A robot's head of about 1 kg pans and tilts. This part stands on the pan servo and holds the tilt servo; the head's cables pass through both.

Positions are from the pan axis and the pan servo's output face, x forward, y left, z up:

- Pan output: four M3 on a 28 circle, with a 12 mm cable bore.
- Tilt servo: 52 diameter, lying across, its axis at x 8, z 94. Its rear face is at y −23 and has four M3 on a 42 circle around a cable bore. Peak torque 6 N m.
- A fixed collar, 71 inside, surrounds the part up to z 20, while it turns ±80°.
- Cables rise in the middle, then pass outside the servo's rear face and into its bore.
- The head's shell leaves y ±54.
- Visible between collar and head. 50 a year.

The part is a hollow column with one ear. Holding the tilt servo by its rear face alone leaves its other end free for the head, and the open column lets the cables out beside it.

Such a shape, with an undercut ear and a closed floor, would need several set-ups or a costly mould. At 50 a year it is printed in nylon powder, smoothed and painted.

The column is 60 × 56 mm with 16 mm corners. Its widest diagonal is then 68.9 mm, about 1 mm clear of the collar all round. Walls are 5 mm, or 4 mm in two sunk side panels, and the floor is 7 mm, with a 14 mm cable hole inside the four screws.

The ear is 10 mm thick and ends in a 52 mm disc with a 24 mm cable hole. At its root a gusset inside the column brings it to 12 mm, about 27 mm wide. There the peak of 6 N m gives only about 4 MPa, so the head's steadiness matters more than strength.

CAD program (CadQuery, mm):

```python
"""Neck. Drawn in the robot's coordinates: the pan axis is at x 172, y 0, and the pan servo's output face at z 1458."""

import cadquery as cq

frame_top = 1392
neck_x = 172
neck_t = 8
collar_top = 1478
neck_w = 62
tilt_x, tilt_z, servo_d, servo_l = 180, 1552, 52, 58
clear = {2: 2.4, 2.5: 2.9, 3: 3.4, 4: 4.5, 5: 5.5, 6: 6.6, 8: 9}

neck_z = frame_top + neck_t
servo_case, servo_horn = 42, 28  # pitch circles
horn_z, ear_y, ear_w, neck_floor, neck_top = neck_z + servo_l, -23, 10, 7, 1510
shelf_z = 1591
out = ear_y - ear_w


def column(grow, low, high):
    return (
        cq.Workplane("XY", origin=(neck_x, 0, low))
        .rect(neck_w - 2 + 2 * grow, 56 + 2 * grow)
        .extrude(high - low)
        .edges("|Z")
        .fillet(16 + grow)
    )


# a gusset inside the column takes over the ear's thickness
gusset = [(ear_y - 1, neck_top - 30), (ear_y + 7, neck_top - 10), (ear_y + 7, neck_top + 12), (ear_y, neck_top + 15)]
ear_side = (
    cq.Workplane("YZ", origin=(100, 0, 0))
    .polyline([*gusset, (ear_y, shelf_z), (out, shelf_z), (out, neck_top + 10), (-28, neck_top + 2), (-28, neck_top - 30)])
    .close()
    .extrude(200)
)
ear_disc = cq.Workplane("XZ", origin=(tilt_x, ear_y, tilt_z)).circle(servo_d / 2).extrude(ear_w)
ear = (
    cq.Workplane("XZ")
    .polyline([
        (neck_x - 12, neck_top - 30),
        (neck_x + 14, neck_top - 30),
        (neck_x + 14, neck_top),
        (tilt_x + 24, tilt_z - 22),
        (tilt_x + 24, tilt_z - 10),
        (tilt_x - 22, tilt_z - 10),
    ])
    .close()
    .extrude(-out)
    .union(ear_disc)
    .intersect(ear_side)
)

tilt_holes = (
    cq.Workplane("XZ", origin=(tilt_x, ear_y, tilt_z))
    .circle(24 / 2)
    .polarArray(servo_case / 2, 45, 360, 4)
    .circle(clear[3] / 2)
    .extrude(ear_w)
)
horn_holes = (
    cq.Workplane("XY", origin=(neck_x, 0, horn_z))
    .circle(14 / 2)
    .polarArray(servo_horn / 2, 45, 360, 4)
    .circle(clear[3] / 2)
    .extrude(neck_floor)
)

neck = (
    column(0, horn_z, neck_top)
    .cut(column(-5, horn_z + neck_floor, neck_top))
    .union(ear)
    .cut(tilt_holes)
    .cut(horn_holes)
)

# sunk side panels
panel_low, panel_high = collar_top + 6, neck_top - 5
panel = cq.Workplane("XY").box(26, 2, panel_high - panel_low).edges("|Y").fillet(3)
for y in (-28, 28):
    neck = neck.cut(panel.translate((neck_x + 1, y, (panel_low + panel_high) / 2)))

result = neck
```
